This plate is the roof of a sorter's chamber and carries five adjustable stacks that aim optics and a nozzle at a jet. Origin: middle of the front edge; the jet is at (0, 52).

- Below: side walls 12 thick, centred on x = ±160, with M6 threads at y = 8.5 and 214 and 4 mm dowels at y = 36; a rear wall with M6 threads at (±54.5, 216).
- On top, M3 screws: 65 × 30 patterns centred on (±131, 36), and on (±120, 111) turned 22.5° toward the jet; four more at (±33, 111) and (±33, 155).
- Bars 18 wide hang through it. Their outer faces reach 90 from the jet along x, and 92 along the 22.5° lines. They move 8 sideways.
- A hand rests on an adjuster with 20 N; the inner edge may give 10 µm. The adjuster farthest from a wall is the nozzle's front one, over the bay at (19, 33).
- Saline mist; 60 a year.

Stiffness at the opening's edge sets the thickness. From the wall's inner face to the edge is 60 mm, on a strip at least 78 wide. At 14 mm thick, 20 N bends it 1 µm. At 5 mm it would be 26 µm, over the limit.

The nozzle's stack stands on a longer reach, and that one decides. From the rear wall to the bay's rear edge is 105 mm, on a strip 166 wide. 20 N on the nozzle's front adjuster, 72 mm ahead of that edge, would bend a 10 mm plate 8 µm by its force and 8 µm by its moment: 16 µm at the edge, and 21 µm at the tongue's tip. So the deck is 14 mm thick, which brings these to 6 and 8 µm. The 4 mm beyond 10 are on top, where the stacks' height screws take them up; of their 8 mm downward, 4 remain. The M6 heads are sunk 10 deep, so that screws 12 long serve.

I mill it from 6061 plate, 336 × 224, and paint it. One piece holds all five stacks in relation to each other.

The bay is open at the front, so the deck is a U. It is 188 wide, which leaves the front bars 4 mm. From y = 78 its sides turn in at 22.5°, parallel to the rear stacks' ends, and it closes at y = 105. A tongue reaches 17 forward from there.

The M6 heads lie 4 below the top. The M3 threads are blind, 6 deep, so that no spray creeps up them. Dowel holes are reamed to slip over the pins. The outer corners have an 8 radius.

CAD program (CadQuery, mm):

```python
"""Deck. x and y start where the brief says; z starts at the underside of the sorter's base plate, so the deck lies from 270 to 284."""

from math import radians, tan
import cadquery as cq

PITCH = {3: 0.5}
CLEARANCE = {6: 6.6}
COUNTERBORE = {6: 11}
RUN_ON = 3  # pitches of core hole under a thread
EDGE_BREAK = 0.5  # on upright corners that a hand meets
SLIP = 0.03  # holes that go over a dowel are reamed this much over size
DOWEL_D = 4
SKEW = 22.5  # of the rear optical paths
DECK_Z = 284

DECK_HALF, DECK_DEPTH, DECK_T, DECK_CORNER = 168, 224, 14, 8
BAY_HALF, BAY_DEPTH, BAY_KNEE = 94, 105, 78
TONGUE_HALF, TONGUE_STEP, TONGUE_REACH = 36, 5, 17
REAR_SCREW_X = 54.5
SPARE_HOLE = (-41, 109)

WALL_X = 160
WALL_HEAD_Y = (8.5, 214)
WALL_HEAD_DOWEL_Y = 36
REAR_WALL_Y = 216

ADAPTER_SCREWS = ((-32.5, 32.5), (-15, 15))
NOZZLE_ADAPTER_SCREWS = ((-8, 36), (-33, 33))
STACKS = {  # middle on the deck, heading
    "front left": ((-131, 36), 0), "front right": ((131, 36), 180),
    "rear left": ((-120, 111), -SKEW), "rear right": ((120, 111), 180 + SKEW),
    "nozzle": ((0, 147), -90)}


def adapter_screws(name):
    (x, y), heading = STACKS[name]
    stack_place = cq.Location((x, y, 0), (0, 0, 1), heading)
    across, along = NOZZLE_ADAPTER_SCREWS if name == "nozzle" else ADAPTER_SCREWS
    return [(stack_place * cq.Location((a, b, 0))).toTuple()[0] for a in across for b in along]


deck_screws = [(x, y) for x in (-WALL_X, WALL_X) for y in WALL_HEAD_Y]
deck_screws += [(-REAR_SCREW_X, REAR_WALL_Y), (REAR_SCREW_X, REAR_WALL_Y)]
head_dowels = [(-WALL_X, WALL_HEAD_DOWEL_Y), (WALL_X, WALL_HEAD_DOWEL_Y)]
tapped_holes = [point for name in STACKS for point in adapter_screws(name)] + [(*SPARE_HOLE, 0)]

bay_corner = BAY_HALF - (BAY_DEPTH - BAY_KNEE) * tan(radians(SKEW))
tongue_tip = TONGUE_HALF - (TONGUE_REACH - TONGUE_STEP)
# (x, y) or (x, y, radius) corners
right = [(tongue_tip, BAY_DEPTH - TONGUE_REACH), (TONGUE_HALF, BAY_DEPTH - TONGUE_STEP), (TONGUE_HALF, BAY_DEPTH, 3.2),
         (bay_corner, BAY_DEPTH, 4), (BAY_HALF, BAY_KNEE, 8), (BAY_HALF, 0, EDGE_BREAK),
         (DECK_HALF, 0, DECK_CORNER), (DECK_HALF, DECK_DEPTH, DECK_CORNER)]
outline = right + [(-x, *rest) for x, *rest in right[::-1]]

deck = (
    cq.Workplane("XY", origin=(0, 0, DECK_Z - DECK_T))
    .polyline([point[:2] for point in outline]).close()
    .extrude(DECK_T)
)
for x, y, radius in (point for point in outline if len(point) == 3):
    corner = cq.selectors.NearestToPointSelector((x, y, DECK_Z - DECK_T / 2))
    deck = deck.edges(corner).fillet(radius)

deck = (
    deck.faces(">Z").workplane(origin=(0, 0, DECK_Z))
    .pushPoints(deck_screws)
    .cboreHole(CLEARANCE[6], COUNTERBORE[6], 10)  # leaves 4 under the heads, for screws 12 long
    .pushPoints(head_dowels)
    .hole(DOWEL_D + SLIP)
    # Tapped holes, with the core hole that runs on under the thread.
    .pushPoints(tapped_holes)
    .hole(3, 6)
    .pushPoints(tapped_holes)
    .hole(3 - PITCH[3], 6 + RUN_ON * PITCH[3])
)

result = deck
```
